- Job: close the cable opening at the shoulder of a robot's link arm, and come off quickly when the oil plugs behind it are needed
- Opening: Ø190, in a flat machined ring of Ø234, covered by a 1.5 mm rubber gasket
- Fixing points: four M4 threads in that ring, 102 mm from the centre, at 22.5° and every 90° from there; 14 mm screws with small washers are preferred, with 11 mm of thread to use
- Behind it, a 25 mm cable bundle turns as the arm moves; nothing may reach down into the opening
- Knocks from tools, oily dust, splashes; no structural load
- It is in plain view and should look finished without painting
- 1,500 a year

This is a light, deep cover that carries nothing but is seen and knocked. At 1,500 a year a mould pays, and ABS gives a tough, coloured surface straight from it.

The cap is an octagon with well-rounded corners, 118 mm from centre to corner before rounding and 50 mm high, with a dished top. The wall is 3 mm nearly everywhere, so it cools evenly. The sides lean by 4° to leave the mould.

The octagon's corners are turned to the screws. There, wells open to the outside go down to a 3 mm foot on the gasket. Short screws therefore reach: 14 mm less foot, washer and squeezed gasket leaves 9 mm in the metal. Being open at the top as well, the way the mould parts, the wells need no slides, and the cap's wall passes inside the screws, so the holes lie outside the sealed room.

The model, in FreeCAD:

```python
"""Shoulder cap."""

import math
import FreeCAD as App
import Part
from FreeCAD import Vector

CLEAR = {3: 3.4, 4: 4.5, 5: 5.5, 6: 6.6, 8: 9, 10: 11, 12: 13.5, 14: 15.5}
O = (0, 0)
Z = Vector(0, 0, 1)


def polar(r, angle, at=O):
    return at[0] + r * math.cos(math.radians(angle)), at[1] + r * math.sin(math.radians(angle))


def circle_of(r, count, start=0, at=O):
    return [polar(r, start + k * 360 / count, at) for k in range(count)]


def oblong(u0, u1, v0, v1):
    return [(u0, v0), (u1, v0), (u1, v1), (u0, v1)]


def turned_by(outline, angle, at=O):
    return [polar(math.hypot(u, v), math.degrees(math.atan2(v, u)) + angle, at) for u, v in outline]


CAP_SCREWS = [circle_of(102, 4, 22.5), circle_of(90, 4, 45)]
SHOULDER_CAP = (118, 50, 68, 20)
CAP_WALL = 3


def drawn(profile):
    """The face of (radius, level) points in the XZ plane; a third number rounds that corner, except the first."""
    points = [Vector(p[0], 0, p[1]) for p in profile]
    edges = []
    here = points[0]
    for k in range(1, len(points)):
        corner = points[k]
        if len(profile[k]) < 3:
            edges.append(Part.LineSegment(here, corner).toShape())
            here = corner
            continue
        r = profile[k][2]
        back = (points[k - 1] - corner).normalize()
        ahead = (points[(k + 1) % len(points)] - corner).normalize()
        half = back.getAngle(ahead) / 2
        reach = r / math.tan(half)
        middle = corner + (back + ahead).normalize() * (r / math.sin(half) - r)
        first, last = corner + back * reach, corner + ahead * reach
        edges.append(Part.LineSegment(here, first).toShape())
        edges.append(Part.Arc(first, middle, last).toShape())
        here = last
    edges.append(Part.LineSegment(here, points[0]).toShape())
    return Part.Face(Part.Wire(edges))


def spun(profile):
    """Revolves (radius, level) points about the Z axis."""
    return drawn(profile).revolve(Vector(0, 0, 0), Z, 360)


def rounded_prism(centres, profile):
    """Carries a wall profile around the corner centres, given counterclockwise."""
    section = drawn(profile)
    start, end = profile[0][1], profile[-1][1]
    points = [Vector(u, v, 0) for u, v in centres]
    floor = [p + Z * start for p in points]
    core = Part.Face(Part.makePolygon(floor + floor[:1])).extrude(Z * (end - start))
    pieces = []
    for a, b, c in zip(points, points[1:] + points[:1], points[2:] + points[:2]):
        side, following = b - a, c - b
        angle = math.degrees(math.atan2(side.y, side.x)) - 90
        turn = (math.degrees(math.atan2(following.y, following.x)) - 90 - angle) % 360
        face = section.rotated(Vector(0, 0, 0), Z, angle)
        pieces.append(face.translated(a).extrude(side))
        pieces.append(face.translated(b).revolve(b, Z, turn))
    return core.multiFuse(pieces).removeSplitter()


def notch(at, r, level):
    """A round-ended, tapered pocket from a screw outward."""
    corner = r - 0.2
    centres = turned_by(oblong(-r + corner, 30 - corner, -r + corner, r - corner),
                        math.degrees(math.atan2(at[1], at[0])), at)
    foot = corner - (70 - level) * math.tan(math.radians(1))
    return rounded_prism(centres, [(0, level), (foot, level), (corner, 70), (0, 70)])


def with_wells(outer, room, spots):
    """The outside of a cap with its screw wells, and the room inside it."""
    hole = CLEAR[4] / 2
    for at in spots:
        outer = outer.cut(Part.makeCone(hole, hole + CAP_WALL * math.tan(math.radians(2)), CAP_WALL, Vector(*at, 0)))
        outer = outer.cut(notch(at, 6.2, CAP_WALL))
        room = room.cut(notch(at, 8.6, 0))
    return outer, room


def shoulder_cap_bodies():
    r, height, recess, depth = SHOULDER_CAP
    bodies = []
    for wall in (0, CAP_WALL):
        corner, top = 45 - wall, height - wall
        centres = circle_of(r - 1.1 * wall - corner / math.cos(math.radians(22.5)), 8, 22.5)
        body = rounded_prism(centres, [(0, 0), (corner, 0), (corner - top * math.tan(math.radians(4)), top, 6 - wall), (0, top)])
        body = body.cut(spun([(0, height - depth - wall), (recess - 8 + wall, height - depth - wall, 5 + wall), (recess + wall, height + 1), (0, height + 1)]))
        bodies.append(body)
    return with_wells(*bodies, CAP_SCREWS[0])


outer, room = shoulder_cap_bodies()
result = outer.cut(room).removeSplitter()
Part.show(result)
```
